The arm of a locking air clamp turns on a 25.37 mm pivot bushing in a 25.4 mm gap between two body plates, and users weld or drill their own contact pieces to it. Taking the pivot as the datum and the closed arm as pointing up (+y), a bushing 25.435 mm outside and 12.6 mm long is pressed in at (0, 41.275). Two links 34.9 mm wide with round ends swing there between 173° and 210° from +x, filling 6.5 to 12.5 mm each side of the mid-plane. A fixed stop has its top at y = −22.475, from x = −1.5 to 20.5. The body ends at y = 76.7 and the arm must reach at least 100 mm beyond it. It holds 1,800 Nm against opening, with 43.6 kN at the link bushing; 2,000 are made a year.

Users must be able to drill the arm, yet it carries 1,800 Nm. Plate of 42CrMo4 bought at 30 HRC does both and needs no hardening afterwards, though welding calls for preheat. It is laser cut, then milled.

At 25 mm thick it has 0.4 mm of play in the gap. The bar is 44.5 mm deep and ends 188 mm above the pivot, 111 mm beyond the body. Around the link bore the sides are milled down to a 12.6 mm lug, with recesses of 19 mm radius that clear the links by 1.5 mm. This is the weakest section: 1,800 Nm × 38 mm / 181,000 mm⁴ = 380 MPa, about half of yield.

Both bores are 25.4 mm, which gives a running fit on the pivot and a 0.035 mm press for the bushing. The heel is a flat at y = −22.475 that meets the stop from x = 10 outward. Bores and heel are finished in one set-up, because together they set the closed angle.

The part in CadQuery (millimetres):

```python
"""Arm."""

from math import acos, atan2, cos, hypot, pi, sin, sqrt
import cadquery as cq

CRANK = 41.275  # crank radius and the pivot's offset alike
PIVOT = (CRANK, 158.3)
STOP_AT = (50.8, 125)
SEAT = 19.05
ARM_T, ARM_W, ARM_L, ARM_BACK, ARM_R = 25, 44.5, 188, -10.3, 4.5
HUB_R, LUG_R, GUSSET_L, WAIST_R, HEEL_X = 20.5, 22, 100, 10, 10
LUG_T, RECESS_R, LINK_SWEEP = 12.6, 19, (170, 212)
EYE = 25.4  # both bores
STOP_END = 18.9
STOP_FACES = (10.9, 10.93, 10.96, 10.99)  # top, right, bottom, left: turning the stop takes up tolerance and wear
STOP_Y = STOP_AT[1] - (SEAT - STOP_END) / 2  # it lies on the loaded side of its seats
HEEL = PIVOT[1] - STOP_Y - STOP_FACES[0]


def arm_outline():
    front = ARM_BACK + ARM_W
    tangent = atan2(GUSSET_L - CRANK, ARM_BACK) + acos(LUG_R / hypot(GUSSET_L - CRANK, ARM_BACK))

    # centre of the waist's arc, between lug and hub
    to_hub, to_lug = HUB_R + WAIST_R, LUG_R + WAIST_R
    waist_y = (CRANK**2 + to_hub**2 - to_lug**2) / (2 * CRANK)
    waist_x = -sqrt(to_hub**2 - waist_y**2)

    # centre of the arc between the hub and the heel's slope
    slope = atan2(HUB_R - 1 - HEEL, HEEL_X)
    heel = slope - pi / 2 + acos(((HUB_R - 1) * cos(slope) + WAIST_R) / to_hub)
    heel_x, heel_y = to_hub * cos(heel), to_hub * sin(heel)

    return (
        cq.Workplane("XY")
        .moveTo(ARM_BACK, GUSSET_L)
        .lineTo(LUG_R * cos(tangent), CRANK + LUG_R * sin(tangent))
        .tangentArcPoint(
            (waist_x * LUG_R / to_lug, CRANK + (waist_y - CRANK) * LUG_R / to_lug), relative=False
        )
        .tangentArcPoint((waist_x * HUB_R / to_hub, waist_y * HUB_R / to_hub), relative=False)
        .tangentArcPoint((HUB_R * cos(heel), HUB_R * sin(heel)), relative=False)
        .tangentArcPoint(
            (heel_x - WAIST_R * sin(slope), heel_y + WAIST_R * cos(slope)), relative=False
        )
        .lineTo(HEEL_X, -HEEL)
        .lineTo(front, -HEEL)
        .lineTo(front, ARM_L)
        .lineTo(ARM_BACK, ARM_L)
        .close()
    )


def link_recess():
    """The room that a link sweeps beside the arm's lug."""
    recess = cq.Workplane("XY")
    for angle in LINK_SWEEP:
        slot = (
            cq.Workplane("XY", origin=(0, CRANK, LUG_T / 2))
            .transformed(rotate=(0, 0, angle))
            .center(CRANK / 2, 0)
            .slot2D(CRANK + 2 * RECESS_R, 2 * RECESS_R)
            .extrude(ARM_T)
        )
        recess = recess.union(slot)
    return recess


arm = (
    arm_outline()
    .extrude(ARM_T / 2, both=True)
    .edges("|Z and (>X or >Y)")
    .fillet(ARM_R)
    .edges(cq.selectors.NearestToPointSelector((ARM_BACK, GUSSET_L, 0)))
    .fillet(WAIST_R)
    .faces(">Z")
    .workplane(origin=(0, 0, 0))
    .pushPoints([(0, 0), (0, CRANK)])
    .hole(EYE)
)
recess = link_recess()
arm = arm.cut(recess).cut(recess.mirror("XY"))

result = arm
```
